Base of a robot cabinet, 200 a year. Zero is the arm's axis, y to the rear; the underside is 60 mm above the floor.

- Four M12 feet at x ±400, y -300 and 390. The machine weighs 140 kg and may momentarily stand on two feet. More weight down here helps against tipping.
- Four 40 mm square steel posts at x ±120, y -60 and 270.
- Hood inside: x ±448, y -93 to 303, with air entering at both ends. It is held by M5 screws along y at x -320, 0 and 320, 10 mm above the underside. Its front and rear walls reach down to the underside, and each has two notches at x ±400, 82 mm wide, open below and up to 81 mm above the floor.
- A couch stands over the front feet: nothing above 100 mm from the floor.
- Electrics on M4: (-340.5, -19), (-199.5, 229), (-97, 56), (97, 154), (173, -20), (367, 80), (183, 166.5), (357, 233.5), (-82, 205), (82, 275). Earths on M5: (-175, 265), (-160, 190).

The feet stand well outside the hood, and weight is welcome, so one thick plate does the work of frame, outriggers and ballast. It is laser-cut S235, 20 mm thick, about 64 kg, and the posts weld straight to it.

The body is 880 x 395 mm. That leaves 8 mm at each end for air and 0.5 mm along the hood's walls. Two toes, 80 mm wide with round ends, run through to the feet; their top is 80 mm above the floor.

On two feet each carries 685 N, 207.5 mm out from the body: 685 × 207.5 / (80 × 20² / 6) = 27 MPa, and the toe bends about 0.2 mm.

The thickness also gives the feet full M12 threads and takes the hood's M5 threads in its edge. All threads are cut in the plate, so no nuts are needed underneath.

The model, in CadQuery:

```python
"""Floor plate."""

import cadquery as cq

FLOOR = 60
HALF_LENGTH, FRONT, REAR, SHEET = 450, -95, 305, 2
MIDDLE = (FRONT + REAR) / 2
FLOOR_T = 20
SHELF = FLOOR + FLOOR_T
TOES = dict(x=(-400, 400), y=(-300, 390), width=80)
FEET = [(x, y) for x in TOES["x"] for y in TOES["y"]]
HOOD_SCREWS = (-320, 0, 320)
HOOD_PLAY = 1
EARTHS = ((-175, 265), (-160, 190))
UNITS = {"Power supply": ((-270, MIDDLE), (127, 278, 83)), "Controller": ((0, MIDDLE), (180, 128, 47)),
         "Computer": ((270, 30), (180, 130, 55)), "Logic supply": ((270, 200), (160, 97, 30)), "Buffer battery": ((0, 240), (150, 100, 90))}
PITCH = {2: 0.4, 2.5: 0.45, 3: 0.5, 4: 0.7, 5: 0.8, 6: 1, 8: 1.25, 12: 1.75}


def tapped(places, d, thread):
    """Sinks the holes into the part that is being built."""
    pitch = PITCH[d]
    return places.cboreHole(d - pitch, d, thread, round(thread + 3 * pitch, 1))


INNER = (FRONT + SHEET, REAR - SHEET)
FLOOR_SIZE = (2 * HALF_LENGTH - 20, INNER[1] - INNER[0] - HOOD_PLAY)  # air comes in at both ends


def unit_places(name):
    (x, y), (long, wide, _) = UNITS[name]
    return [(x + side * (long / 2 + 7), y + side * (wide / 2 - 15)) for side in (-1, 1)]


toes = (
    cq.Workplane("XY", origin=(0, 0, FLOOR))
    .pushPoints([(x, sum(TOES["y"]) / 2) for x in TOES["x"]])
    .slot2D(TOES["y"][1] - TOES["y"][0] + TOES["width"], TOES["width"], 90)
    .extrude(FLOOR_T)
)
part = (
    cq.Workplane("XY", origin=(0, MIDDLE, FLOOR))
    .rect(*FLOOR_SIZE)
    .extrude(FLOOR_T)
    .union(toes)
)

top = cq.Workplane("XY", origin=(0, 0, SHELF))
part = part.copyWorkplane(top).pushPoints(FEET).cskHole(12, 13, 90)
part = tapped(part.copyWorkplane(top).pushPoints([p for n in UNITS for p in unit_places(n)]), 4, 8)
part = tapped(part.copyWorkplane(top).pushPoints(EARTHS), 5, 10)

for side in (-1, 1):
    edge = cq.Plane(
        origin=(0, MIDDLE + side * FLOOR_SIZE[1] / 2, FLOOR + FLOOR_T / 2),
        xDir=(1, 0, 0),
        normal=(0, side, 0),
    )
    part = tapped(part.copyWorkplane(cq.Workplane(edge)).pushPoints([(x, 0) for x in HOOD_SCREWS]), 5, 10)

result = part
```
